This is the body of a box that holds 100 pipette tips upright. Heights are from the bench, widths about the centre.

- Tips: 10 x 10 at 9 mm, in 5.8 mm holes. Each has a 5.6 mm spigot, 4 mm long, under a 45° shoulder that starts at 44.9 mm and widens to 6.4 mm. They hang 40 mm below that.
- Load: 25 N on each of eight tips in a row; sag at most 0.5 mm.
- Cover: stands at 36 mm, 97.5 mm square inside, rim 1.1 mm thick, leaning in 1°.
- Floor tray, pushed in from below: 100.3 mm square, rim to stop at 11 mm. On its left and right sides are barbs 8 mm long, 18 mm either side of centre, reaching 51.2 mm out at 4 to 4.5 mm height, with backs sloping 35°. At the back is a tab 20 mm wide, up to 9.75 mm.
- Steam at 121 °C, ethanol.
- 500,000 a year.

Steam and ethanol at this volume point to injection-moulded PP. The walls are 1.3 mm thick and lean 1 degree, so the core draws out downward.

The shoulders need a seat near 45 mm and the spigots a 4 mm bore. A deck that thick would sink and cool slowly. I keep it at 1.5 mm and put a boss 3 mm high round each hole, with a 45 degree lead-in that centres the tip.

A row carries 8 x 25 = 200 N. Ribs 14 mm deep run both ways between all rows, so that crossing ribs share it. They are 1 mm thick at the root, against sink marks.

The neck is 97 mm wide at its foot, which leaves the cover 0.25 mm a side, and a shoulder at 36 mm carries the rim.

Below, eight ribs stop the tray at 11 mm. Four windows, 9 x 3 mm, take the barbs and need two slides in the mould. A notch 22 mm wide and 10 mm high clears the tab.

CAD program (CadQuery, mm):

```python
"""Rack."""

from math import radians, tan
import cadquery as cq

DRAFT = 1
FINE_DRAFT = 0.5  # on ribs and in holes
SHUT_OFF = 3  # where the mould's halves close on each other
LEAN, FINE_LEAN = tan(radians(DRAFT)), tan(radians(FINE_DRAFT))
CORNER_R = 1
EDGE_R = 0.4
INSIDE_R = 0.5
ROWS = 10  # as many rows as columns, on a square base
PITCH = 9  # pitch 9, for multichannel pipettes
HOLE_D = 5.8  # for tips that hang up to 42 under their collar
LEAD_IN = 0.5  # at 45 degrees; it is also the seat that centres the tip
BOSS_D, BOSS_H = 7.9, 3  # round each hole; it keeps the tip's point off the floor
SKIRT_W, WAIST_W, NECK_W = 103.5, 100, 97
LEDGE_Z, SHOULDER_Z, DECK_Z = 22.5, 36, 42.5
WALL, DECK_T = 1.3, 1.5
GRID_T, GRID_H = 1, 14  # ribs under the deck, between all rows
STOP_T, STOP_OUT, STOP_PITCH = 1, 1.5, 72  # ribs that stop the bottom plate
NOTCH_W, NOTCH_H = 22, 10  # in the back of the skirt, for the bottom plate's tab
MOUTH_W = SKIRT_W - 2 * WALL
THROAT_Z = DECK_Z + BOSS_H - LEAD_IN
CATCH_Z = 4
RIM_Z = 11
PLATE_PLAY = 0.25  # a side
BARB_L = 8
BARB_CATCH = 0.8
BARB_PITCH = 36
BARB_BACK = tan(radians(35))  # the slope of its back, which lets go when the tab is pulled
WINDOW_L, WINDOW_H = BARB_L + 1, 3
SILL_Z = CATCH_Z - BARB_CATCH * BARB_BACK
PLATE_W = MOUTH_W - 2 * (CATCH_Z * LEAN + PLATE_PLAY)


def tier(width, foot, top, radius, top_r=0, angle=DRAFT):
    """A square block with round corners that narrows upward by its draft angle."""
    block = (
        cq.Workplane("XY", origin=(0, 0, foot))
        .rect(width, width)
        .extrude(top - foot, taper=angle)
        .edges("(not <Z) and (not >Z)")
        .fillet(radius)
    )
    if top_r:
        block = block.edges(">Z").fillet(top_r)
    return block


def rib(length, thickness, height):
    """A drafted rib along X that hangs from the XY plane, measured at its root."""
    return (
        cq.Workplane("XY")
        .rect(length, thickness)
        .extrude(height, taper=FINE_DRAFT)
        .rotate((0, 0, 0), (1, 0, 0), 180)
    )


def windows():
    """The two openings for barbs in the right side of the skirt, drafted along their slide."""
    depth = 2 * WALL
    spread = 2 * depth * LEAN
    # The outer end is the wider one
    window = (
        cq.Workplane("XY")
        .rect(WINDOW_H + spread, WINDOW_L + spread)
        .extrude(depth, taper=DRAFT)
        .rotate((0, 0, 0), (0, 1, 0), -90)
        .translate((PLATE_W / 2 + depth, 0, SILL_Z + WINDOW_H / 2))
    )
    return window.translate((0, -BARB_PITCH / 2, 0)).union(window.translate((0, BARB_PITCH / 2, 0)))


def notch(reach):
    """The opening in the foot of the skirt's back wall, out to that far from the middle."""
    foot = NOTCH_W / 2
    head = foot - NOTCH_H * tan(radians(SHUT_OFF))
    return (
        cq.Workplane("XZ")
        .polyline([(-foot, 0), (foot, 0), (head, NOTCH_H), (-head, NOTCH_H)])
        .close()
        .extrude(-reach)
    )


def tip_hole():
    """A hole with its throat at the origin: lead-in above, draft below."""
    r, depth = HOLE_D / 2, THROAT_Z - DECK_Z + DECK_T
    return (
        cq.Workplane("XZ")
        .polyline([(0, -depth), (r + depth * FINE_LEAN, -depth), (r, 0), (r + LEAD_IN, LEAD_IN), (0, LEAD_IN)])
        .close()
        .revolve(360, (0, 0, 0), (0, 1, 0))
    )


def rack_shell():
    """The rack's stepped walls, deck and ribs, before the skirt is pierced."""
    hole = tip_hole().val()
    grid_rib = rib(SKIRT_W, GRID_T, GRID_H).val()
    stop_rib = rib(2 * STOP_OUT, STOP_T, LEDGE_Z - WALL - RIM_Z).val()
    boss = cq.Solid.makeCone(BOSS_D / 2, BOSS_D / 2 - BOSS_H * LEAN, BOSS_H)

    room = (
        tier(MOUTH_W, 0, LEDGE_Z - WALL, INSIDE_R, EDGE_R)
        .union(tier(WAIST_W - 2 * WALL, LEDGE_Z - WALL, SHOULDER_Z - WALL, INSIDE_R, EDGE_R))
        .union(tier(NECK_W - 2 * WALL, SHOULDER_Z - WALL, DECK_Z - DECK_T, INSIDE_R, EDGE_R))
    )
    # The rib grid runs both ways from wall to wall
    grid = (
        cq.Workplane("XY", origin=(0, 0, DECK_Z - DECK_T))
        .rarray(1, PITCH, 1, ROWS - 1)
        .eachpoint(lambda loc: grid_rib.moved(loc), True)
    )
    room = room.cut(grid).cut(grid.rotate((0, 0, 0), (0, 0, 1), 90))
    # Two stop ribs hang from the ledge on each wall
    stops = (
        cq.Workplane("XY", origin=(0, 0, LEDGE_Z - WALL))
        .pushPoints([(MOUTH_W / 2, -STOP_PITCH / 2), (MOUTH_W / 2, STOP_PITCH / 2)])
        .eachpoint(lambda loc: stop_rib.moved(loc), True)
    )
    for angle in (0, 90, 180, 270):
        room = room.cut(stops.rotate((0, 0, 0), (0, 0, 1), angle))

    bosses = (
        cq.Workplane("XY", origin=(0, 0, DECK_Z))
        .rarray(PITCH, PITCH, ROWS, ROWS)
        .eachpoint(lambda loc: boss.moved(loc), True)
    )
    holes = (
        cq.Workplane("XY", origin=(0, 0, THROAT_Z))
        .rarray(PITCH, PITCH, ROWS, ROWS)
        .eachpoint(lambda loc: hole.moved(loc), True)
    )
    return (
        tier(SKIRT_W, 0, LEDGE_Z, CORNER_R, EDGE_R)
        .union(tier(WAIST_W, LEDGE_Z, SHOULDER_Z, CORNER_R))
        .union(tier(NECK_W, SHOULDER_Z, DECK_Z, CORNER_R, EDGE_R))
        .cut(room)
        .union(bosses)
        .cut(holes)
    )


pair = windows()
result = (
    rack_shell()
    .cut(pair)
    .cut(pair.rotate((0, 0, 0), (0, 0, 1), 180))
    .cut(notch(SKIRT_W))
)
```
